Drills of 5 to 13 mm lie in a 90° V groove, and this plate holds them there by their fluted part, under a coil spring that gives 12 to 26 N. With the vertical stud's axis on the drill's top as datum, the groove runs from 24 mm behind to 17.5 mm ahead; the stud has an M5 thread 5.5 mm long, the spring around it is 8.5 mm inside and 10.5 mm outside, and a fixed wall 7 mm to one side is there to keep the plate from turning. Hard, sharp drill lands rub on it in grinding dust, and 4,000 are made a year.

A fluted drill offers only its lands to press on. At a helix lead of six diameters they cross the top every three, or 39 mm on a 13 mm drill. The plate is 44.5 mm long, so there is always a land under it.

Its underside is a flat only 2 mm wide, with sides that slope away. The push therefore stays over the drill's axis and seats it on both faces of the V. The plate is 13.4 mm wide, which leaves 0.3 mm to the wall.

A boss rises to 11 mm. It centres the spring inside its 8.5 mm bore and gives the stud 6.8 mm of M5 thread, where the plate alone is 5.5 mm thick. The piece is a zinc die casting, cored for the thread and nickel plated against rubbing.

The part in CadQuery (millimetres):

```python
"""Pressure plate."""

import cadquery as cq

HALF = 7
PRESSER_X, PRESSER_HALF, PRESSER_EDGE, PRESSER_T, PRESSER_BOSS = (-25.5, 19), 6.7, 3.2, 5.5, 11
SIZE, PITCH, THREAD = 5, 0.8, 6.8  # tapped hole in the boss


def pressure_plate_casting():
    half = [(1, 0), (PRESSER_HALF, PRESSER_EDGE), (PRESSER_HALF - 0.1, PRESSER_T)]
    rear, front = ([(x + lean, 0), (x, PRESSER_EDGE), (x + lean, PRESSER_T)] for x, lean in zip(PRESSER_X, (0.1, -0.1)))
    plate = (
        cq.Workplane("YZ")
        .workplane(offset=PRESSER_X[0])
        .polyline([*half, *[(-y, z) for y, z in half[::-1]]])
        .close()
        .extrude(PRESSER_X[1] - PRESSER_X[0])
    )
    ends = cq.Workplane("XZ").polyline([*rear, *front[::-1]]).close().extrude(HALF, both=True)
    boss = (
        cq.Workplane("XZ")
        .polyline([(0, PRESSER_T), (3.9, PRESSER_T), (3.8, PRESSER_BOSS), (0, PRESSER_BOSS)])
        .close()
        .revolve(360, (0, 0, 0), (0, 1, 0))
    )
    return plate.intersect(ends).union(boss).edges("%CIRCLE").edges("<Z").fillet(0.5)


def tapped_hole():
    """A half section of (radius, z), revolved."""
    r = (SIZE - PITCH) / 2
    shoulder = PRESSER_BOSS - THREAD
    bottom = shoulder - 2 * PITCH
    return (
        cq.Workplane("XZ")
        .polyline([
            (0, PRESSER_BOSS + 0.5),
            (SIZE / 2, PRESSER_BOSS + 0.5),
            (SIZE / 2, shoulder),
            (r, shoulder),
            (r, bottom),
            (0, bottom - 0.6 * r),
        ])
        .close()
        .revolve(360, (0, 0, 0), (0, 1, 0))
    )


result = pressure_plate_casting().cut(tapped_hole())
```
